One vacuum circuit of a glass lifter serves four pad hoses. Inside the housing, left of the hub, their tubes must come together with the rest of the circuit.

- Connections, all G1/8: four pad tubes, one tube to the filter, one to a gauge, and a vacuum switch.
- Fittings have 13 mm hexagons and need room for a spanner. The switch is 23 mm in diameter and must stand up from the floor, clear of the tubes.
- The part lies on the housing's floor. Two M4 x 25 screws enter nuts there. Measured from the middle of the part's hub end, x away from the hub and y up, they are at (12, 10.5) and (55, -10.5).
- Pressure: down to -85 kPa. Leaks would run the pump and flatten the battery.
- 150 a year.

One drilled block has fewer joints to leak than a chain of tees. I saw it from aluminium flat bar, 31.75 x 20.6 mm and 96 mm long. 6061-T6 taps cleanly and needs no coat inside the housing.

A single 8.8 mm gallery runs in 89 mm from the hub end and stops blind, so there is no plug to seal. Its mouth is itself tapped for one of the pad tubes. Five ports enter from the long sides: at 12, 38 and 79 mm below, at 25 and 55 mm above. On either side they are at least 26 mm apart, twice the hexagon, so a spanner fits. The switch screws into the top at 87 mm, near the gallery's end.

The screw holes are 4.5 mm and pass 3.8 mm clear of the gallery. All holes are drilled and tapped in a jig.

The part in CadQuery (millimetres):

```python
"""Left manifold. The origin is the middle of its hub end, Z points up from the floor, and the block runs away from the hub toward -X."""

import cadquery as cq

G18 = dict(d=8.8, tap=9.73, pitch=0.907)  # G1/8, ISO 228
MANIFOLD_L = 96
MANIFOLD_W = 31.75
MANIFOLD_H = 20.637
MANIFOLD_PORTS = dict(inlet=(12, -1), low=(38, -1), gauge=(79, -1), far_high=(25, 1), high=(55, 1))
MANIFOLD_SWITCH = 87
MANIFOLD_SCREWS = [(12, 10.5), (55, -10.5)]


def hole(at, along, depth, **sizes):
    return dict(at=cq.Vector(*at), along=cq.Vector(*along), depth=depth, **sizes)


def drilled(holes):
    """What drill and tap take out."""
    tools = []
    for h in holes:
        at, along, r = h["at"], h["along"], h["d"] / 2
        tools += [
            cq.Solid.makeCylinder(r, h["depth"], at, along),
            cq.Solid.makeCone(r, 0, 0.6 * r, at + along * h["depth"], along),
        ]
        if "tap" in h:
            tools.append(cq.Solid.makeCylinder(h["tap"] / 2, h["tap_depth"], at, along))
    return tools


def manifold_holes(side):
    """A gallery from the hub end, five ports into its sides, one for the switch, and two screw holes."""
    half = MANIFOLD_W / 2
    return [hole((0, 0, 0), (side, 0, 0), MANIFOLD_SWITCH + 2, tap_depth=7.5, **G18),
            *[hole((side * x, y * half, 0), (0, -y, 0), half, tap_depth=10, **G18) for x, y in MANIFOLD_PORTS.values()],
            hole((side * MANIFOLD_SWITCH, 0, MANIFOLD_H / 2), (0, 0, -1), MANIFOLD_H / 2 + 1, tap_depth=8, **G18),
            *[hole((side * x, y, MANIFOLD_H / 2), (0, 0, -1), MANIFOLD_H + 2, d=4.5) for x, y in MANIFOLD_SCREWS]]


side = -1

block = cq.Workplane("XY").center(side * MANIFOLD_L / 2, 0).box(MANIFOLD_L, MANIFOLD_W, MANIFOLD_H)

result = cq.Workplane(obj=block.val().cut(*drilled(manifold_holes(side))).clean())
```
